A telescopic fork's top slide is drawn out by leaf chains. Each chain ends at a part fixed under the slide's top plate, which also acts as the slide's end stop.

Datum: the top plate's underside; x points along the chain's pull.
- Only 11.5 mm lies between the top plate and the slide below, which moves past.
- The top plate is 7.94 thick. Its upper face carries pallets and must stay flat.
- Chain: plates 7.7 high, up to 7.5 wide, with its axis 5.75 below the datum. A 3.5 × 24 spring pin passes through its last link.
- Pull: 2.5 kN at most.
- The stop on the lower slide is 12.7 wide and rises 6.35 from it, its middle 11.7 mm to one side of the chain's.
- On the chain's other side a row of screw heads, 10 wide and 6 high, stands on the lower slide, its middle 15.3 mm from the chain's.
- 160 a year.

The gap decides the thickness. A plate of 9.53 mm leaves 2 mm of running room below, and still overlaps the 6.35 mm stop by 4.4 mm. S355 is used because the pin's hole leaves only 2 mm of steel under it.

The block is 50 × 28 mm, and passes the row of screw heads 1 mm clear. A slot 7.9 wide, open towards the pull, takes the chain's last link, and the spring pin crosses it through a 3.5 mm hole. On the thinner cheek, 5.35 mm, half the pull bears with 1,250 / (5.35 × 3.5) = 67 MPa.

Two tapped M6 holes lie behind the slot and to one side of it, so countersunk screws come down through the top plate and leave it flat. Each carries 1.25 kN of the pull in shear. As the chain runs 11.7 mm to one side of them and they stand 17 mm apart, each also takes 2.5 × 11.7 / 17 = 1.72 kN crosswise, which makes 2.1 kN together: 106 MPa on 20.1 mm², which M6 screws of class 8.8 bear easily. They are in line with the stop, and the end face there is solid, so a blow goes straight into the screws and not through the slot.

The part in build123d (millimetres):

```python
"""Chain cleat. A clevis under the tine plate, whose spring pin passes through a leaf chain's last link (7.5 kN in shear, for a pull of 2.5 at most); it also meets the stop dog."""

from build123d import *

T10 = 9.53
CHAIN_GAP = 11.5
LEAF_D = 7.7
LEAF_W = 7.5
LEAF_Y = 15.3
LEAF_PIN = (3.5, 24)
CLEAT = (50, 28)
CLEAT_Y = 20
CLEAT_SCREW = (-17, 0)
CLEAT_OFFSET = 7
CLEAT_PIN_X = 19.5
Y = Vector(0, 1, 0)
Z = Vector(0, 0, 1)
CUT = Mode.SUBTRACT


def both(size):
    return (-size, size)


def block(x, y, z, mode=Mode.ADD):
    """A box; each size is (from, to), or a width about the origin."""
    spans = [s if isinstance(s, tuple) else both(s / 2) for s in (x, y, z)]
    with Locations(tuple(sum(s) / 2 for s in spans)):
        Box(*[abs(b - a) for a, b in spans], mode=mode)


def bosses(diameter, points, way, length, mode=Mode.ADD):
    with Locations(*[Plane(origin=p, z_dir=way) for p in points]):
        Cylinder(diameter / 2, length, align=(Align.CENTER, Align.CENTER, Align.MIN), mode=mode)


def holes(diameter, points, way, depth):
    bosses(diameter, points, way, depth, CUT)


with BuildPart() as p:
    block(*CLEAT, (-T10, 0))
    block((CLEAT_PIN_X - LEAF_D, CLEAT[0]), tuple(LEAF_Y - CLEAT_Y + y for y in both(LEAF_W / 2 + 0.2)), (-T10, 0), CUT)
    holes(LEAF_PIN[0], [(CLEAT_PIN_X, -CLEAT[1] / 2, -CHAIN_GAP / 2)], Y, CLEAT[1])
    holes(6, [(x, CLEAT_OFFSET) for x in CLEAT_SCREW], -Z, T10)

result = p.part
```
